This is the full-length floor of a 5 kg quadcopter. Datum: centre of the electronics stack, x to the tail, mm.

- Arm roots lie on top, held by M4 screws at (-47.5, ±56), (-78, ±35), (-57, 0), (102, ±49.5), (51.5, ±38.5) and (56, 0). Each root brings up to 21 N m of bending.
- M4 standoff screws: (-183, ±33.5), (-130.5, 0), (129, 0), (273.5, ±27).
- M3 camera cradle screws: (-190, ±5).
- Two upright nose plates, 2 mm thick with inner faces 52 apart, stand in it on square-cornered tabs 11 long at x = -202 and -143.
- A key must reach four M3 screws above, on a 30.5 square about the datum.
- Transmitter patterns about (196.5, 0): M3 on 30.5, M2 on 25.5 and 20. The M3 one should also fit about 23 further fore and aft.
- Two coaxial leads pass the tail end, at x = 280.
- Lands on wet gravel; 1,000 a year.

One flat piece has to tie nose, arms and tail together, so I rout it from 2.5 mm carbon-epoxy sheet with equal core plies in four directions, since the arms pull on it from several angles.

It widens to about 139 mm over the arm roots, narrows to 73 mm between them, and is scalloped outside the arm screws, where little load runs. Windows lighten the rest.

Arm holes are 4.1 mm, closer than the 4.2 mm standoff holes, because they locate the arms. Four diagonal slots, 12 mm wide, give the key its way to the M3 screws.

The tab slots are 11.4 by 2.4 mm, which leaves 0.4 mm of play each way. A cross slot at each end clears the tab's square corner, which a round cutter can't leave. The M3 transmitter rows repeat every 23.25 mm; further rows on 39 and 46.5 mm squares run beside them. A notch at the tail passes the coaxial leads.

CAD program (FreeCAD, mm):

```python
"""Bottom plate."""

import math
import FreeCAD as App
import Part
from FreeCAD import Vector

PLATE = 2.5
THIN = 2
CORNER = 1.6  # least inside radius of a routed outline
M2_CLEAR, M3_CLEAR, M4_CLEAR = 2.2, 3.2, 4.2
M4_CLOSE = 4.1  # the arm joint's holes
FRONT_ROOT_X, REAR_ROOT_X = -57, 56  # the centre screws
ARM_NUTS = [(-47.5, 56), (102, 49.5)]
ROOT_NUTS = [(FRONT_ROOT_X, 0), (REAR_ROOT_X, 0)]
ARM_STANDOFFS = [(-78, 35), (51.5, 38.5)]
NOSE_STANDOFF = (-183, 33.5)
TAIL_STANDOFF = (273.5, 27)
NOSE_PILLAR, TAIL_PILLAR = (-130.5, 0), (129, 0)
STACK = 30.5
ACCESS_D, ACCESS_SQUARE = 12, 46.5  # diagonal slots that give a key to the stack screws: width, and where their outer ends lie
BAY_X = 196.5
BAY_SQUARES = [(46.5, M4_CLEAR), (39, M3_CLEAR), (STACK, M3_CLEAR)]  # side and hole; the pattern repeats along the bay
BAY_STEP = BAY_SQUARES[0][0] / 2
SMALL_SQUARES = (25.5, 20)  # transmitter faces: 4 x M2 on the standard 25.5 and 20 squares
FRONT_LOBE, REAR_LOBE = [(-87, 52), (-82, 60)], [(111, 61), (117.5, 48)]
PLATE_WAIST = [(-43, 69.5), (-25, 36.5, 12), (25, 36.5, 14), (61, 66)]
FRONT_SCALLOP = [(-78, 44, 8), (-61, 46, 8), (-52, 67.5, 4)]  # in the bottom plate, outside the arm's screws
REAR_SCALLOP = [(63, 47, 8), (88, 46, 8), (98, 62, 4)]
BOTTOM_OUTLINE = [(-220, 40.5, 16), (-175, 45.5), (-160, 31.5), (-119, 32), (-112, 38), (-91, 42), *FRONT_LOBE, *FRONT_SCALLOP, *PLATE_WAIST,
                  *REAR_SCALLOP, *REAR_LOBE, (123, 38.5, 3), (163, 34.5), (167, 30), (225, 29.5, 3), (238, 43.5), (279.5, 35.5), (283, 22),
                  (276.5, 16, 4)]  # a notch for the coaxial leads
BOTTOM_WINDOWS = [
    ([(-177, 10), (-177, 19.5), (-152, 21.5), (-150, 15), (-162, 10)], 2),
    ([(-128, 10), (-126, 18.5), (-109, 19.5), (-106, 22), (-92.5, 22), (-100, 4.5), (-116, 4.5), (-119, 8.5)], CORNER),
    ([(-88, 4.5), (-86, 22), (-71, 22), (-67, 4.5)], 3),  # ahead of the roots
    ([(68, 6), (70, 21), (81, 27), (92, 28), (99.5, 21), (91, 6)], 3),
    ([(101.5, 7.5), (110, 23), (122, 23.5), (125.5, 20), (118, 3.5), (104, 3.5)], 2),
    ([(138, 4), (170, 4), (167, 11), (147, 11), (141, 18.5), (132.5, 18.5)], CORNER),
    ([(222.5, 4), (253, 4), (259.5, 19.5), (250, 19.5), (245, 11.5), (226, 11.5)], CORNER),
    ([(258, 4), (272, 4), (272, 10), (263.5, 18)], CORNER),
]
BAY_SLOT, BAY_SLOT_PITCH = (13.5, 5), (17.5, 9)
CAGE_GAP = 52
TABS_X, TAB, RELIEF = (-202, -143), (11, 2.3), 2.2  # tabs into the floor
TAB_PLAY = 0.4  # on the length and on the width of a tab's slot, which takes sheet that is up to 0.15 over its thickness
CRADLE_SCREWS = [(-190, 5), (-190, -5)]


def mirrored(places):
    """The places on the far half with their twins on the near half."""
    return [(x, side * y) for x, y in places for side in ((1, -1) if y else (1,))]


def square(side, x=0):
    return mirrored([(x - side / 2, side / 2), (x + side / 2, side / 2)])


def whole(half):
    """A symmetric outline from its far half."""
    return [*half, *((x, -y, *r) for x, y, *r in reversed(half) if y)]


def face_of(curves):
    return Part.Face(Part.Wire([c.toShape() for c in curves]))


def shape(corners, radius=CORNER):
    """A flat face with rounded corners."""
    points = [Vector(c[0], c[1], 0) for c in corners]
    arcs = []
    for i, corner in enumerate(corners):
        r = corner[2] if len(corner) > 2 else radius
        p = points[i]
        back = (points[i - 1] - p).normalize()
        ahead = (points[(i + 1) % len(points)] - p).normalize()
        half_angle = back.getAngle(ahead) / 2
        inward = (back + ahead).normalize()
        setback = r / math.tan(half_angle)
        arcs.append((p + back * setback, p + inward * (r / math.sin(half_angle) - r), p + ahead * setback))
    curves = []
    for i, arc in enumerate(arcs):
        curves.append(Part.Arc(*arc))
        curves.append(Part.LineSegment(arc[2], arcs[(i + 1) % len(arcs)][0]))
    return face_of(curves)


def windows(halves):
    """Each window on both sides of the centre line."""
    return [shape([(x, side * y, *r) for x, y, *r in corners], radius) for corners, radius in halves for side in (1, -1)]


def slot(start, end, width):
    """A round-ended slot between the centres of its ends."""
    tip = (end - start).normalize() * (width / 2)
    side = Vector(-tip.y, tip.x, 0)
    return face_of([
        Part.LineSegment(start - side, end - side),
        Part.Arc(end - side, end + tip, end + side),
        Part.LineSegment(end + side, start + side),
        Part.Arc(start + side, start - tip, start - side),
    ])


LONG_STANDOFFS = mirrored([NOSE_STANDOFF, NOSE_PILLAR, TAIL_PILLAR, TAIL_STANDOFF])
CLAMP_SCREWS = mirrored([*ARM_NUTS, *ROOT_NUTS])
TAB_PLACES = mirrored([(x, (CAGE_GAP + THIN) / 2) for x in TABS_X])


def tab_slots():
    """Slots for the camera plates' tabs; a cross slot at each end clears the tab's square corners."""
    length, width = TAB[0] + TAB_PLAY, THIN + TAB_PLAY
    l, w, r = length / 2, width / 2, RELIEF / 2
    slots = []
    for x, y in TAB_PLACES:
        curves = []
        for s in (1, -1):
            def at(u, v):
                return Vector(x + s * u, y + s * v, 0)

            curves += [
                Part.LineSegment(at(l, -w), at(l, w)),
                Part.Arc(at(l, w), at(l - r, w + r), at(l - RELIEF, w)),
                Part.LineSegment(at(l - RELIEF, w), at(RELIEF - l, w)),
                Part.Arc(at(RELIEF - l, w), at(r - l, w + r), at(-l, w)),
            ]
        slots.append(face_of(curves))
    return slots


near, far = STACK / math.sqrt(2), ACCESS_SQUARE / math.sqrt(2)
openings = windows(BOTTOM_WINDOWS)
for angle in (45, 135, 225, 315):
    out = Vector(math.cos(math.radians(angle)), math.sin(math.radians(angle)), 0)
    openings.append(slot(out * near, out * far, ACCESS_D))
reach = (BAY_SLOT[0] - BAY_SLOT[1]) / 2
for i in (-1, 1):
    for j in (-1, 1):
        x, y = BAY_X + i * BAY_SLOT_PITCH[0] / 2, j * BAY_SLOT_PITCH[1] / 2
        openings.append(slot(Vector(x - reach, y, 0), Vector(x + reach, y, 0), BAY_SLOT[1]))
openings += tab_slots()

cutters = [face.extrude(Vector(0, 0, PLATE)) for face in openings]
for places, d in [(LONG_STANDOFFS, M4_CLEAR), (CLAMP_SCREWS + mirrored(ARM_STANDOFFS), M4_CLOSE), (CRADLE_SCREWS, M3_CLEAR),
                  *((square(side, BAY_X), M2_CLEAR) for side in SMALL_SQUARES),
                  *((sorted({p for k in (-1, 0, 1) for p in square(side, BAY_X + k * BAY_STEP)}), d) for side, d in BAY_SQUARES)]:
    cutters += [Part.makeCylinder(d / 2, PLATE, Vector(x, y, 0)) for x, y in places]

result = shape(whole(BOTTOM_OUTLINE)).extrude(Vector(0, 0, PLATE)).cut(cutters)
Part.show(result)
```
